I need the last shaft of a small gearbox that turns a wet cleaning pad at 30 rpm. All heights are from the glass, along the axis.

From below: a pad wheel occupies 9.3 to 20 and must stop there; an M4 x 10 screw holds a 1 mm washer against the shaft's end at 8, and a 1.5 mm rubber cushion, squeezed into the 1.3 mm between washer and wheel, presses the wheel against its stop. Its bore is 8.1 with flats 6.1 apart. A sealed bearing 8 x 16 x 5 sits from 22.2 to 27.2. The output gear, bore 8.05 with flats 6.1 apart, fills 41 to 52.15 and rests on the shaft at 41. A bearing 5 x 11 x 5 starts at 52.5. Both inner rings are pressed on. The lower outer ring is pressed into the case; the upper one slides endwise in the lid, which leaves room up to 57.85.

The torque is 1.2 N m, 2.5 at the limit, when the teeth push sideways with 148 N at height 47.5. Suction thrusts the shaft upward with 30 N, and the robot's weight pulls sideways with 11 N at height 0. 100,000 a year.

Water reaches the lower end, so the shaft is stainless 303, which also cuts freely. It is turned in one chucking, the flats are milled, and only the two bearing seats are ground, to 8.005 and 5.005 mm. Reliefs 0.8 mm wide free the grinding wheel and let the rings seat squarely. The rest of the 8 mm length is 7.95, so the lower bearing slides on easily as far as its seat.

A 9.3 mm collar from 27.2 to 41 rests on the lower bearing and carries the gear. The lower flats end at 20, which makes the wheel's stop. Upward thrust ends in the case, through the lower bearing: with 0.005 mm of interference its ring grips the seat with some 200 N, against 30 N. The upper bearing floats 0.35 mm short of the lid, which would catch the shaft, through the step at 52.5, only if a press fit slipped.

The weakest section is at the lower flats, round the M4 hole. Counting only a 6 mm circle with a 4 mm bore, 2.5 N m gives about 73 MPa in shear, roughly half of what the steel bears. The 11 N adds only about 12 MPa in bending.

The model, in OpenSCAD:

```openscad
// Output shaft.

$fn = 96;
eps = 0.01;

HUB_Z = [9.3, 20];
LOWER_BEARING = [8, 16, 5];  // 688
LOWER_BEARING_Z = 22.2;
UPPER_BEARING = [5, 11, 5];  // 685
UPPER_BEARING_Z = 52.5;
SHAFT_D = 8;
SHAFT_FLATS = 6;
SHAFT_Z = [8, 57.3];
COLLAR_D = 9.3;
COLLAR_TOP_Z = 41;
SHAFT_TAP = [4, 10.5, 13];  // thread, full, drilled
COLLAR_FOOT_Z = LOWER_BEARING_Z + LOWER_BEARING[2];
// the ground seats are k5, each with a relief at its shoulder
SHAFT_PLAY = 0.05;
SEAT_OVER = 0.005;
RELIEF = [0.8, 0.15];
SHAFT_FLAT_Z = [[SHAFT_Z[0] - eps, HUB_Z[1]], [COLLAR_TOP_Z - eps, UPPER_BEARING_Z + eps]];
SHAFT_CHAMFER = 0.4;

// The turned shaft without its collar.
module journals() {
    r = (SHAFT_D - SHAFT_PLAY) / 2;
    lower_seat = (LOWER_BEARING[0] + SEAT_OVER) / 2;
    upper_seat = (UPPER_BEARING[0] + SEAT_OVER) / 2;
    lower_relief = LOWER_BEARING[0] / 2 - RELIEF[1];
    upper_relief = UPPER_BEARING[0] / 2 - RELIEF[1];

    rotate_extrude()
        polygon([
            [0, SHAFT_Z[0]],
            [r - SHAFT_CHAMFER, SHAFT_Z[0]],
            [r, SHAFT_Z[0] + SHAFT_CHAMFER],
            [r, LOWER_BEARING_Z],
            [lower_seat, LOWER_BEARING_Z],
            [lower_seat, COLLAR_FOOT_Z - RELIEF[0]],
            [lower_relief, COLLAR_FOOT_Z - RELIEF[0]],
            [lower_relief, COLLAR_FOOT_Z + eps],
            [r, COLLAR_FOOT_Z + eps],
            [r, UPPER_BEARING_Z - SHAFT_CHAMFER],
            [r - SHAFT_CHAMFER, UPPER_BEARING_Z],
            [upper_relief, UPPER_BEARING_Z],
            [upper_relief, UPPER_BEARING_Z + RELIEF[0]],
            [upper_seat, UPPER_BEARING_Z + RELIEF[0]],
            [upper_seat, SHAFT_Z[1] - SHAFT_CHAMFER],
            [upper_seat - SHAFT_CHAMFER, SHAFT_Z[1]],
            [0, SHAFT_Z[1]]
        ]);
}

module flats() {
    for (z = SHAFT_FLAT_Z, k = [0, 1])
        mirror([0, k, 0])
            translate([-COLLAR_D, SHAFT_FLATS / 2, z[0]])
                cube([2 * COLLAR_D, COLLAR_D, z[1] - z[0]]);
}

// M4
module tapped_hole() {
    thread = SHAFT_TAP[0];
    full = SHAFT_TAP[1];
    drilled = SHAFT_TAP[2];

    translate([0, 0, SHAFT_Z[0]])
        rotate_extrude()
            polygon([
                [0, -eps],
                [thread / 2, -eps],
                [thread / 2, full],
                [1.65, full],
                [1.65, drilled],
                [0, drilled + 1]
            ]);
}

module shaft() {
    difference() {
        journals();
        flats();
        tapped_hole();
    }
    translate([0, 0, COLLAR_FOOT_Z])
        cylinder(d = COLLAR_D, h = COLLAR_TOP_Z - COLLAR_FOOT_Z);
}

shaft();
```
